The top hatch of an unmanned aircraft leaves a large hole in a thin fuselage. A part under the sill must stiffen that hole and carry equipment. Make 30 a year.

Datum: the hatch opening's rear edge on the centreline, in the plane of the sill; x runs forward.

- Room: x 0 to 550, out to the given inner skin, at most 8 deep below the sill.
- The hatch is held by M4 screws at x 30 and 510, on the centreline.
- Equipment of 3 kg stands on M4 screws at x 255 and 325, 64 to each side. Launch at 10 g makes 294 N along x.
- A board 144 long and 124 wide must pass, centred near x 160, and a battery 90 wide between x 348 and 484.
- The sill slopes 4 degrees down toward the front. Screws on a level shelf below, plumb under x 26 (43.5 to each side) and x 510 (25.5 to each side), need a straight driver.

The part is a flat ring bonded to the skin along its outer edge. Laser-cut birch plywood suits that: it is light, glues well and holds pronged tee nuts. At 6 mm it takes the whole barrel of an M4 tee nut.

The window is 160 wide at the rear, 150 at x 250 and 96 at x 492, so the board and then the battery pass. The side rails left beside it are roughly 11 to 15 mm wide. That is too narrow for screws 64 out, so four rounded pads reach inward there. Each screw takes 294 / 4 = 74 N, or 74 / (5.5 x 5.5) = 2.4 MPa on the wood round the nut's barrel.

The solid ends, 46 and 52 mm long, hold the nuts for the hatch's screws. Four 12 mm holes in them let a driver through to the shelf.

CAD program (build123d, mm):

```python
"""Coaming."""

import functools
import math
from build123d import *

GLUE = 0.1  # bond line of filled epoxy; the thin skins are drawn onto their frames in a jig
PLY = 4
POD_ROWS = [(75, 380, 274, 47), (150, 389, 260, 62), (230, 398, 247, 74), (310, 404, 236, 83), (440, 410, 222, 92), (600, 416, 209, 97), (760, 423, 201, 98),
            (900, 427, 197, 96), (1040, 420, 197, 89), (1140, 406, 201, 81), (1240, 384, 209, 69), (1330, 354, 220, 54), (1424, 312, 234, 33)]  # x, top, bottom, half width
NOSE_ROWS = [(1361, 338, 224, 47), (1392, 323, 227, 44), (1425, 315, 232, 42), (1480, 320, 247, 37), (1520, 321, 271, 29), (1548, 319, 295, 19), (1565, 315, 308, 6)]
FULLNESS, POD_DRAFT = 2.4, 2  # exponent of the sections; degrees
POD_WALL = 1.8
HATCH_REAR = 800
HATCH_SILL = 344
HATCH_SLOPE = 4
HATCH_POSTS = (30, 510)
COAMING_T = 6
PUMP_AT = (256, 333)
PUMP_LIFT = 10
SHELF_Z = 250
AUTOPILOT_X = 1114
RADIO_X = 826
AIR_DATA_X = 1309
TEE_NUTS = {3: (12, 4.2, 3.8), 4: (15, 5.5, 5.5)}  # flange, barrel and its length
PAYLOAD_X = 290
PAYLOAD_SCREW = (35, 64)
ECU_AT = (905, -61)
REGULATOR_AT = (905, 61)
ADD = Mode.ADD
CUT = Mode.SUBTRACT
HERE = Location()


def sin(degrees):
    return math.sin(math.radians(degrees))


def cos(degrees):
    return math.cos(math.radians(degrees))


def tan(degrees):
    return math.tan(math.radians(degrees))


def steps(a, b, count):
    return [a + (b - a) * k / count for k in range(count + 1)]


def corners(x, y):
    return [(x, y), (-x, y), (-x, -y), (x, -y)]


def on(origin, up, x=None):
    return Plane(origin, x_dir=x, z_dir=up).location


def point(place, x=0, y=0, z=0):
    return (place * Pos(x, y, z)).position


def way(place, x, y, z):
    return point(place, x, y, z) - place.position


def outline(*spots):
    """A face through corners (x, y), or (x, y, radius) where they are rounded."""
    edges, ends = [], []
    for before, here, after in zip(spots[-1:] + spots[:-1], spots, spots[1:] + spots[:1]):
        p = Vector(*here[:2])
        if len(here) == 2:
            ends.append((p, p))
            continue
        u, v = (Vector(*before[:2]) - p).normalized(), (Vector(*after[:2]) - p).normalized()
        half = u.get_angle(v) / 2
        ends.append((p + u * (here[2] / tan(half)), p + v * (here[2] / tan(half))))
        edges.append(Edge.make_three_point_arc(ends[-1][0], p + (u + v).normalized() * (here[2] / sin(half) - here[2]), ends[-1][1]))
    edges += [Edge.make_line(a[1], b[0]) for a, b in zip(ends, ends[1:] + ends[:1]) if (a[1] - b[0]).length > 1e-6]
    return upward(Face(Wire(edges)))


def upward(face):
    return face if face.normal_at().Z > 0 else -face


def oblong(x0, x1, y0, y1, r=0):
    return outline(*[(x, y, r) if r else (x, y) for x, y in ((x0, y0), (x1, y0), (x1, y1), (x0, y1))])


def slab(face, z0, z1, mode=ADD, at=HERE):
    """Extrudes a sketch, drawn on the XY plane of at, from z0 to z1."""
    extrude(at * Pos(0, 0, z0) * face, amount=z1 - z0, dir=way(at, 0, 0, 1), mode=mode)


def plate(sketch, thickness):
    with BuildPart() as flat:
        slab(sketch, -thickness / 2, thickness / 2)
    return flat.part


@functools.cache
def fair_curve(rows):
    return Edge.make_spline([r[1:] for r in rows], parameters=[r[0] for r in rows]).geom_adaptor()


def hull_point(x, angle, inset=0, rows=POD_ROWS):
    """A point of the left side, angle degrees down from the crown and inset under the surface."""
    def surface(x, a):
        top, bottom, half = fair_curve(tuple(rows)).Value(x).Coord()
        reach = (abs(cos(a)) ** FULLNESS + abs(sin(a)) ** FULLNESS) ** (-1 / FULLNESS)
        y = half * reach * sin(a)
        return Vector(x, y, (top + bottom) / 2 + ((top - bottom) / 2 - y * tan(POD_DRAFT)) * reach * cos(a))
    p = surface(x, angle)
    if not inset:
        return p
    n = (surface(x + 0.5, angle) - surface(x - 0.5, angle)).cross(surface(x, min(angle + 0.1, 180)) - surface(x, max(angle - 0.1, 0))).normalized()
    if angle in (0, 180):
        return Vector(x, 0, p.Z - inset / n.Z)
    return p - Vector(0, n.Y, n.Z) * (inset / (1 - n.X ** 2))


def solve(error, low, high):
    for _ in range(30):
        low, high = (low, (low + high) / 2) if error(low) * error((low + high) / 2) <= 0 else ((low + high) / 2, high)
    return low


@functools.cache
def on_skin(x, z, nose=False):
    """A place on the left side's skin, with its z pointing out."""
    rows = NOSE_ROWS if nose else POD_ROWS
    a = solve(lambda a: hull_point(x, a, 0, rows).Z - z, 0, 180)
    along = hull_point(x + 0.5, a, 0, rows) - hull_point(x - 0.5, a, 0, rows)
    return on(hull_point(x, a, 0, rows), along.cross(hull_point(x, a + 0.1, 0, rows) - hull_point(x, a - 0.1, 0, rows)), along)


def inner_half_width(x, z):
    return hull_point(x, solve(lambda a: hull_point(x, a, POD_WALL + GLUE).Z - z, 0, 180), POD_WALL + GLUE).Y


def deck_outline(place, x0, x1, heights, count=10):
    """The plan of a deck that lies in the pod, from x0 to x1 of place and between two heights."""
    def half(x):
        return min(inner_half_width(p.X, p.Z) for p in (point(place, x, 0, h) for h in heights))
    spots = [(x, half(x)) for x in steps(x0, x1, count)]
    left, right = Edge.make_spline(spots), Edge.make_spline([(x, -y) for x, y in spots])
    return upward(Face(Wire([left, Edge.make_line(left @ 1, right @ 1), right, Edge.make_line(right @ 0, left @ 0)])))


HATCH = Pos(HATCH_REAR, 0, HATCH_SILL) * Rot(0, HATCH_SLOPE, 0)
PAYLOAD_SPOTS = [(PAYLOAD_X + x, y) for x, y in corners(*PAYLOAD_SCREW)]
TEE_NUT_SPOTS = [(x, 0) for x in HATCH_POSTS] + PAYLOAD_SPOTS


@functools.cache
def make_coaming():
    """A ring along the hatch's sills, drawn about its mid-plane: the sill's plane, its top, is at z 3"""
    with BuildSketch() as ring:
        add(deck_outline(HATCH, 2, 544, (-COAMING_T, 0)))
        add(outline((48, -80, 15), (250, -75, 200), (492, -48, 4), (492, 48, 4), (250, 75, 200), (48, 80, 15)), mode=CUT)
        for x, y in PAYLOAD_SPOTS:
            add(oblong(x - 11, x + 11, y - 10, y + 10, 5))
            add(oblong(x - 11, x + 11, *sorted((y, y * 1.2))))
        with Locations(*TEE_NUT_SPOTS):
            Circle(TEE_NUTS[4][1] / 2, mode=CUT)
        with Locations(*[((x - HATCH_REAR) / cos(HATCH_SLOPE), y) for x, y in plan(feet("radio", "air data"))]):
            Circle(6, mode=CUT)  # for the driver
    return plate(ring.sketch, COAMING_T)


EQUIPMENT = {"autopilot": (Pos(AUTOPILOT_X, 0, SHELF_Z + PLY), (44, 92, 30)), "radio": (Pos(RADIO_X, 0, SHELF_Z + PLY), (50, 76, 22)),
             "air data": (Pos(AIR_DATA_X, 0, SHELF_Z + PLY), (30, 40, 14)), "pump": (on_skin(*PUMP_AT) * Pos(0, 0, -PUMP_LIFT) * Rot(180, 0, 90), (28, 62, 28)),
             "ecu": (Pos(*ECU_AT, SHELF_Z + PLY) * Rot(0, 0, 90), (40, 52, 26)), "regulator": (Pos(*REGULATOR_AT, SHELF_Z + PLY) * Rot(0, 0, 90), (40, 52, 26))}


def feet(*units):
    """The screw places on the units' flanges."""
    return [EQUIPMENT[u][0] * Pos(0, s * (EQUIPMENT[u][1][1] / 2 + 5.5), 2) for u in units for s in (1, -1)]


def plan(places):
    return [(p.position.X, p.position.Y) for p in places]


result = make_coaming()
```
